Behind this cover on a robot's flank are the charging socket, power switch and service port. Staff in gloves open it daily.

Positions are in mm from the middle of the opening's lower edge.

- Opening: 215.6 wide and 203.6 high, upper corners rounded to 3.5.
- A frame behind it forms a seat 4 below the outer skin.
- The frame has M5 threads at ±95 across, at heights 8.8 and 194.8, for knurled thumb screws.
- The outside should lie flush with the skin.
- It must come off without tools and have no sharp edges.
- It must not hold a static charge: the plant may contain flammable gas. An earth lead ends at one of the threads.
- Rain and hosing; no load but handling.
- Make 100 a year.

A flat plate does this job. 5052 aluminium, 4 mm thick, fills the depth of the seat, so the cover lies flush without a fold or spacer. It conducts, and one of the thumb screws ties it to the earthed thread. The paint on plate and screws must be static-dissipative, under 1 Gohm: ordinary paint would insulate the plate from the screw, and hold a charge itself.

The plate is 214 × 202, which leaves 0.8 mm all round for paint and for the skin's trimming. Its upper corners have a 3 mm radius, to follow the opening, and the lower ones 2 mm.

Four 5.5 mm holes give the M5 screws a little play, so all four start by hand. A notch 18 wide and 26 high is cut in the middle of the lower edge, and there are two 4 mm holes near the sides.

Laser cutting makes the whole outline in one step with no tool to pay for. Tumbling then takes the sharpness off every edge.

The model, in OpenSCAD:

```openscad
// Hatch. x runs across and y up, with y measured from the floor: the opening's
// lower edge lies at y = 262.2. The seat is z = 0, and z points outward.

$fn = 96;
eps = 0.01;

SIDES = [-1, 1];
CLEAR_M5 = 5.5;

SHELL_T = 4;
HATCH_X = 107;
HATCH_Z = [263, 465];
KNOBS = [for (a = SIDES, z = [271, 457]) [a * 95, z]];

low = HATCH_Z[0];
high = HATCH_Z[1];

// A symmetric plate outline with its own radius at the lower and upper corners.
module outline(r_low, r_high) {
    hull()
        for (s = SIDES) {
            translate([s * (HATCH_X - r_low), low + r_low]) circle(r_low);
            translate([s * (HATCH_X - r_high), high - r_high]) circle(r_high);
        }
}

// An upright slot, centred, by its overall length and width.
module slot(length, width) {
    hull()
        for (s = SIDES)
            translate([0, s * (length - width) / 2]) circle(d = width);
}

// Holes through the plate.
module drill(spots, d) {
    for (p = spots)
        translate([p[0], p[1], -eps])
            cylinder(d = d, h = SHELL_T + 2 * eps);
}

difference() {
    linear_extrude(SHELL_T)
        difference() {
            outline(2, 3);
            translate([0, low]) slot(52, 18);
        }
    drill(KNOBS, CLEAR_M5);
    drill([for (s = SIDES) [s * 96, 414]], 4);
}
```
